Seal the joint between a motor's frame and the hollow pedestal that carries its power receptacle. The motor is rated IP67 and works in coolant and oil mist; the frame gets hot, up to about 100 °C.

All positions are from the receptacle's vertical axis. The pedestal's foot reaches 32.7 mm forward, 22.7 mm back and 26.7 mm to each side. Its cavity starts 3.4 mm inside those edges. Four metal feet inside the cavity land on the frame and hold the joint 0.8 mm open, so clamping force is not your concern. The frame's smooth land ends 24 mm behind the axis and 28.7 mm to each side of it. Leads and screws come up through the middle and need it clear.

Quantity: 5,000 a year.

With the gap fixed at 0.8 mm, the sheet's thickness sets the squeeze. A 1 mm sheet is pressed by 20%, enough to seal on a painted casting without pushing the rubber out. NBR stands oil and coolant, and a flat ring is cut from sheet with a steel-rule die, a cheap tool for 5,000 a year.

The outside is 56.4 x 54.4 mm. It stands 0.5 mm out from the foot all round, so a slightly shifted gasket still covers the whole rim and the fitter can see that it is there. It also stays on the frame's smooth land, with 0.8 mm left at the rear edge.

The opening is 48 x 46 mm. That makes the band 4.2 mm wide, a little wider than the rim that presses on it, and leaves the middle free for feet, screws and leads. It needs no holes of its own.

The model, in build123d:

```python
"""Pedestal gasket."""

from functools import cache
from build123d import *

GASKET_T = 1
PEDESTAL_BACK = 22
PEDESTAL_FRONT = 32
PEDESTAL_W = 52
PEDESTAL_TOP = 41
PEDESTAL_WALL = 3


def pedestal_level(z, inset, top=False):
    """The pedestal's outline at one height: the long base, or the square top."""
    with BuildSketch(Plane.XY.offset(z)) as sketch:
        if top:
            RectangleRounded(PEDESTAL_TOP - 2 * inset, PEDESTAL_TOP - 2 * inset, 1.5)
        else:
            with Locations(((PEDESTAL_FRONT - PEDESTAL_BACK) / 2, 0)):
                RectangleRounded(PEDESTAL_FRONT + PEDESTAL_BACK - 2 * inset, PEDESTAL_W - 2 * inset, 1.5)
    return sketch.sketch


@cache
def make_pedestal_gasket():
    with BuildPart() as part:
        with BuildSketch():
            add(pedestal_level(0, -1.2))
            add(pedestal_level(0, PEDESTAL_WALL), mode=Mode.SUBTRACT)
        extrude(amount=GASKET_T)
    return part.part


result = make_pedestal_gasket()
```
